Drive wheel hub for a floor robot in homes with pets. A soft tyre, 71 mm outside and 19.5 wide, is moulded over it afterwards.

Distances are along the axle from its shoulder, positive towards the tip.

- Axle: beyond the shoulder a knurled tip, 4 mm across, reaches +9.5. The hub is pressed on and never comes off.
- Arm: a boss 11.4 mm across surrounds the axle from −8.5 to −0.2. The arm's flat face is at −8.5.
- Body wall on the other side: +14.3.
- Tyre: from −7.2 to +12.3.
- Load: 37 N on the tyre and 0.6 N·m at peak, both ways.
- Long hair must be kept from winding into the bearing, a bush that sits inside the boss, flush with its end.
- 600,000 a year.

Hair gets in where the turning hub meets the still arm. A ring on the hub therefore reaches 4 mm over the arm's boss with a gap of about 1.4 mm, so a hair has to turn back on itself to reach the bearing. The wheel's other side is a closed web, 2.2 mm thick.

The rim is 62 mm across and about 2 mm thick, which leaves 4.5 mm for the tyre. Eleven keys, each 2.4 wide and 1 high, carry the torque into the rubber, so it doesn't depend on adhesion alone. Six ribs of 1.5 mm tie rim, ring and centre together.

The central post has a 3.8 mm bore, 0.2 under the axle's tip, with a tapered start. Peak torque puts 300 N on the knurl's surface. Friction helps at first, but fades as the plastic relaxes, so the teeth must carry it all. They bite 0.1 mm deep: 25 teeth at a pitch of 0.5 mm have 12.5 mm² of flank over the 5 mm that the bore grips, and press on the ABS with 24 MPa, half what it bears. In a bore only 0.05 under the tip they would bite 0.025 mm and press with some 95 MPa, twice what ABS bears. The axle's designer is asked for a straight knurl of that pitch, 4 mm over its crests and at least 0.2 mm deep, twice the bite, so that the grooves have room for the plastic that the teeth push aside. A two-plate mould forms everything in one draw.

CAD program (CadQuery, mm):

```python
"""Wheel hub. Z = 0 is the arm's flat face, and Z runs against the brief's distances: the axle's shoulder is at Z = -8.5 and its tip at Z = -18."""

import math

import cadquery as cq

DRAFT = 1.0
RIB_DRAFT = 0.6
TYRE_W = 19.5
RIM_D = 62
TYRE_KEYS = 11
AXLE_D = 5
BUSH_Z = (-8.3, -0.5)
Z_WHEEL = -20.8  # the wheel's closed face, from the arm's inner face

Z_AXLE_SHOULDER = BUSH_Z[0] - 0.2


def lean(height, draft):
    """How far a drafted wall leans in over a height."""
    return height * math.tan(math.radians(draft))


top, web = Z_WHEEL + TYRE_W, Z_WHEEL + 2.2
rim_lean = lean(TYRE_W / 2, RIB_DRAFT)  # the rim has its true size at mid-width
pocket_r = (RIM_D - 4.2) / 2
boss_r = (AXLE_D + 3.4) / 2
guard_top = BUSH_Z[0] + 4
guard_lean = lean(guard_top - web, DRAFT)
bore_r = (AXLE_D - 1.2) / 2
lead_r = (AXLE_D - 1) / 2

profile = [
    (0, Z_WHEEL),
    (RIM_D / 2 + rim_lean, Z_WHEEL),
    (RIM_D / 2 - rim_lean, top),
    (pocket_r, top),
    (pocket_r - lean(top - web, RIB_DRAFT), web),
    # a labyrinth round the arm's boss keeps hair out
    (8.9, web),
    (8.9 - guard_lean, guard_top),
    (6.9 + guard_lean, guard_top),
    (6.9, web),
    (boss_r + lean(Z_AXLE_SHOULDER - web, RIB_DRAFT), web),
    (boss_r, Z_AXLE_SHOULDER),
    (lead_r + lean(3.5, 2), Z_AXLE_SHOULDER),
    (lead_r, Z_AXLE_SHOULDER - 3.5),
    (bore_r, Z_AXLE_SHOULDER - 3.5),
    # 0.2 under the axle's tip, so that its knurl bites 0.1 deep
    (bore_r, web + 0.2),
    (0, web + 0.2),
]
hub = cq.Workplane("XZ").polyline(profile).close().revolve(360, (0, 0), (0, 1))

# the keys that the tyre is moulded over
keys = (
    cq.Workplane("XY", origin=(0, 0, Z_WHEEL))
    .polarArray(RIM_D / 2, 0, 360, TYRE_KEYS)
    .rect(2 + 2 * rim_lean, 2.4 + 2 * rim_lean)
    .extrude(TYRE_W, taper=RIB_DRAFT)
)

# ribs from the axle's boss to the rim
rib_start, rib_end = 3, RIM_D / 2 - 1
ribs = (
    cq.Workplane("XY", origin=(0, 0, web))
    .polarArray((rib_start + rib_end) / 2, 0, 360, 6)
    .rect(rib_end - rib_start, 1.5)
    .extrude(Z_AXLE_SHOULDER - 1 - web, taper=RIB_DRAFT)
)

result = hub.union(keys).union(ribs)
```
